- A lid for the service opening under a robot's forearm, in reach of hands and knocks.
- Measured from the centre of the opening: 118 × 68 mm, corners R12, in a flat cast face.
- Free flat for the lid: 108 mm wide, and 79 mm from the centre each way lengthwise. Beyond that the casting rounds off at the sides, and at the wrist end it bends 12° toward the lid.
- Four M5 threads at (±67, ±42).
- Between lid and casting lies a solid rubber gasket, 2 mm thick and 1.6 mm when clamped, covering the band round the opening.
- Load: 200 N from a hand or a knock.
- The forearm is swung at speed; keep the lid light.
- Coolant mist and swarf outside, dry inside.
- 200 needed each year.

The lid is a plain plate of 150 × 100 mm. It overlaps the opening by 16 mm on every side and stays 4 mm inside the flat, so it never rides up on the curved casting. Corners of R8 leave no sharp points for hands.

It is 3 mm thick. The 200 N alone would allow less: across the 68 mm opening the plate gives way by under 0.1 mm. The thickness is there for the gasket, because a thin sheet would bow up between the screws and let the rubber go slack. With screws only in the corners, 134 mm apart, even 3 mm would fall short of that. To squeeze solid rubber from 2 to 1.6 mm takes about 0.8 MPa, or 13 N on each millimetre of the 16 mm band. Under that load half the lid's width would bow by nearly 7 mm between its screws, and the rubber has only 0.4 mm to give, so the middle of the long sides would gape and let coolant in. At the short sides, with 84 mm between their screws, half the lid's length would bow by 0.7 mm, which is also more than the rubber can give. So the lid has four more Ø5.5 holes, at (0, ±42) and (±67, 0). The casting's designer is asked for four more M5 threads at these places, and the gasket's designer for the same four Ø5.5 holes. The bow then falls to under 0.2 mm at the long sides and under 0.1 mm at the short ones. A sheet of 2 mm would still bow by 0.6 mm at the long sides. The long sides, with 67 mm between their screws, then press least, so it still needs a splash test.

Aluminium 5052-H32 is light and resists coolant. The outline and eight Ø5.5 holes are laser-cut, and the plate is then deburred and painted.

The part in CadQuery (millimetres):

```python
"""Hatch cover."""

import cadquery as cq

CLEAR = {4: 4.5, 5: 5.5, 6: 6.6, 8: 9, 10: 11, 12: 13.5, 16: 17.5, 20: 22}  # ISO 273
HATCH_L = 150
HATCH_W = 100
HATCH_SCREWS = [(u * (HATCH_L / 2 - 8), v * (HATCH_W / 2 - 8)) for u in (-1, 0, 1) for v in (-1, 0, 1) if u or v]  # those between the corners keep the gasket squeezed

cover = (
    cq.Workplane("XY")
    .rect(HATCH_L, HATCH_W)
    .extrude(3)
    .edges("|Z")
    .fillet(8)
    .faces(">Z")
    .workplane(origin=(0, 0, 3))
    .pushPoints(HATCH_SCREWS)
    .hole(CLEAR[5])
)

result = cover
```
